Design the roller on which a chip conveyor's belt runs, 41,600 a year.

- It turns on an 8 mm steel axle, between a wing plate and a side link whose faces are 19.1 mm apart.
- It runs on flat steel tracks, and at the tail round a hardened ring 10 mm wide.
- Sprocket teeth 15 mm wide, with seats of 11.5 mm radius, pull it. In a jam one roller may take 1 kN.
- It must also keep the belt on course: the track's inner edge is 2 mm from the end of the tread, on the wing's side.
- Axles pass 11.3 mm above the tracks.
- The only lubricant is coolant carrying steel fines, 16 hours a day.

Fines in the coolant grind whatever turns here, so the surface has to be hard, while the core takes the knocks of the sprocket. That points to case-hardened 16MnCr5. Over 40,000 a year justify cold forming from wire, which makes tread, flange and bore with almost no waste.

The tread is 22 × 16 mm, 0.5 mm under the tooth seat's radius so that it drops in freely. Guiding is built in: a flange of 28 mm diameter and 2.5 mm thickness at the wing's end runs beside the track's edge, and saves separate guide rails. Its inner face leans back 0.5 mm, so it rubs the edge near its root and slides off instead of biting.

Overall length is 18.5 mm, which leaves 0.3 at each end. The bore is 8.3 mm. Over its full length a jam's 1 kN gives 1,000/(8 × 18.5) ≈ 7 MPa on the axle. Both outer edges have 0.5 mm chamfers.

The part in build123d (millimetres):

```python
"""Roller. Its flange runs beside the track's edge, and guides both runs of the belt. Origin: the middle of its tread."""

from build123d import *

EDGE = 0.5
AXLE_HOLE = 8.3
ROLLER_D = 22
ROLLER_W = 16
FLANGE_D, FLANGE_T, FLANGE_LEAN = 28, 2.5, 0.5  # the roller's flange, whose face leans back by so much


def circles(part, d):
    """A part's round edges of that diameter."""
    return part.edges().filter_by(GeomType.CIRCLE).filter_by(lambda edge: abs(2 * edge.radius - d) < 1e-4)


HANGING = (Align.CENTER, Align.CENTER, Align.MAX)

with BuildPart() as part:
    Cylinder(ROLLER_D / 2, ROLLER_W)
    chamfer(circles(part, ROLLER_D).sort_by(Axis.Z)[-1], EDGE)
    with Locations((0, 0, -ROLLER_W / 2)):
        Cone(FLANGE_D / 2, ROLLER_D / 2, FLANGE_LEAN, align=HANGING)
    with Locations((0, 0, -ROLLER_W / 2 - FLANGE_LEAN)):
        Cylinder(FLANGE_D / 2, FLANGE_T - FLANGE_LEAN, align=HANGING)
    chamfer(circles(part, FLANGE_D).sort_by(Axis.Z)[0], EDGE)
    Hole(AXLE_HOLE / 2)

result = part.part
```
